- Insulates one stator tooth from its coil and holds the wire while it is wound. 240,000 a year.
- Datum: motor axis at x = 0, tooth along x, middle of its length at z = 0, rear at −z.
- Tooth: 6.5 wide, 28 long in z, with a wider shoe inside x = 24. The insulator goes on from outside, already wound.
- Coil: 60 turns of 0.67 mm wire, both ends leaving rearward.
- Neighbours: teeth every 30°, with a 0.25 film midway between coils; ring of 39 radius outside.
- A connection board, radius 23 to 36.5, rests 8 mm behind the tooth.
- Resin is poured round it all, to 7.5 mm past the tooth's front. A pocket in the pouring mould, at x = 35.7 to 36.7, takes anything that stands out there.
- 200 V class; up to about 150 °C.

The heat and the thin walls call for PPS-GF40, injection-moulded. It is one piece, so no seam lies between wire and tooth.

The bore is 6.85 × 29.2 mm at the shoe and narrows outward by 0.5° a side. The wide end therefore meets the tooth first, and a core can be drawn out. Walls beside the tooth are at least 0.7 mm.

Two cheeks, 1 mm thick at the middle, leave 10.7 mm for the coil. They are 12.6 and 18.8 mm wide, to follow the 30° wedge between the neighbours, and thin toward both sides so that two mould jaws can open.

Each cheek has a rear post that reaches 8 mm past the tooth, anchors a wire end and carries the board. The outer cheek also has a front tab. It ends 0.5 mm outside the resin, so the gate's mark on its tip touches nothing.

The model, in FreeCAD:

```python
"""Tooth insulator. A bobbin in one piece: no seam lies between wire and tooth, and both cheeks stand above the winding."""

import math
import FreeCAD as App
import Part
from FreeCAD import Vector

CORE_DRAFT = 2
SHEET = 0.5
ACTIVE_SHEETS = 56
STACK_L = SHEET * ACTIVE_SHEETS
TOOTH_W = 6.5
SHOE_BACK = 24
LINER_W, LINER_END, LINER_R, CHEEK_T, CHEEK_OUT, BOBBIN_DRAFT = 8.3, 1.5, 1.2, 1, 36.7, 0.5
LINER_MOUTH, BOBBIN_R = (TOOTH_W + 0.35, STACK_L + 1.2), 0.5  # a wound bobbin slides over its tooth, whose edges clear its round inside corners
INNER_CHEEK, OUTER_CHEEK, WIRE_POST = (6.3, 3.8), (9.4, 6.8), (1.25, 8)  # half width and reach past the stack
GATE_TAB = 8  # reach of the outer cheek's front tab: it sits in a pocket of the pouring mould, so that the gate on its tip stands clear of the resin


def slope(length, degrees=CORE_DRAFT):
    return length * math.tan(math.radians(degrees))


CHEEKS = [(SHOE_BACK + CHEEK_T / 2, *INNER_CHEEK), (CHEEK_OUT - CHEEK_T / 2, *OUTER_CHEEK, GATE_TAB)]


def edges_along_x(shape):
    return [e for e in shape.Edges if e.BoundBox.XLength > CHEEK_T]


def rounded_block(x, length, width, height, radius):
    """From x on, centred on the X axis, with its long edges rounded."""
    block = Part.makeBox(length, width, height, Vector(x, -width / 2, -height / 2))
    return block.makeFillet(radius, edges_along_x(block))


def liner_block(x, length, build=0):
    """Round a tooth that lies along x: over its insulator, or over so much winding."""
    return rounded_block(x, length, LINER_W + 2 * build, STACK_L + 2 * (LINER_END + build), LINER_R + build)


def cheek_block(x, half, past, tab=0):
    """With the post that anchors an end of the wire and carries the connection board, and opposite it any tab."""
    plate = rounded_block(x - CHEEK_T, 2 * CHEEK_T, 2 * half, STACK_L + 2 * past, LINER_R + half - LINER_W / 2)
    post = Part.makeBox(2 * CHEEK_T, 2 * WIRE_POST[0], STACK_L + WIRE_POST[1] + tab,
                        Vector(x - CHEEK_T, -WIRE_POST[0], -STACK_L / 2 - WIRE_POST[1]))
    block = plate.fuse(post).removeSplitter()
    corners = [e for e in edges_along_x(block)
               if math.dist((abs(e.CenterOfMass.y), abs(e.CenterOfMass.z)), (WIRE_POST[0], STACK_L / 2 + past)) < BOBBIN_R]
    return block.makeFillet(BOBBIN_R, corners)


def bobbin_bore(start, end):
    """It narrows outward from its mouth on the tooth's shoe."""
    y1, z1 = [size / 2 + slope(SHOE_BACK - start, BOBBIN_DRAFT) for size in LINER_MOUTH]
    y2, z2 = [size / 2 + slope(SHOE_BACK - end, BOBBIN_DRAFT) for size in LINER_MOUTH]
    # the wedge tapers along its own Y, which is then turned onto X
    bore = Part.makeWedge(-z1, start, -y1, -y2, -z2, z1, end, y1, y2, z2)
    bore.rotate(Vector(0, 0, 0), Vector(1, 1, 1), -120)
    return bore.makeFillet(BOBBIN_R, edges_along_x(bore))


rim = CHEEK_T / 2 - slope(2 * OUTER_CHEEK[0], BOBBIN_DRAFT)
side = [(rim, -2 * OUTER_CHEEK[0]), (CHEEK_T / 2, 0), (rim, 2 * OUTER_CHEEK[0])]
outline = side + [(-x, -y) for x, y in side]

cheeks = []
for cheek in CHEEKS:
    # the cheeks thin toward both sides
    points = [Vector(cheek[0] + x, y, -STACK_L) for x, y in outline]
    taper = Part.Face(Part.makePolygon(points + points[:1])).extrude(Vector(0, 0, 2 * STACK_L))
    cheeks.append(cheek_block(*cheek).common(taper))

liner = liner_block(CHEEKS[0][0], CHEEKS[1][0] - CHEEKS[0][0])
bobbin = liner.multiFuse(cheeks).removeSplitter()
if bobbin.ShapeType != "Solid":
    bobbin = bobbin.Solids[0]

# round the inside corners between liner and cheeks
roots = [e for e in bobbin.Edges
         if e.BoundBox.XLength < CHEEK_T
         and CHEEKS[0][0] < e.CenterOfMass.x < CHEEKS[1][0]
         and abs(e.CenterOfMass.y) < LINER_W / 2 + 0.1
         and abs(e.CenterOfMass.z) < STACK_L / 2 + LINER_END + 0.1]
bobbin = bobbin.makeFillet(BOBBIN_R, roots)

# the bore runs out past both cheeks
bobbin = bobbin.cut(bobbin_bore(SHOE_BACK - 1, CHEEK_OUT + 1))

result = bobbin
Part.show(result)
```
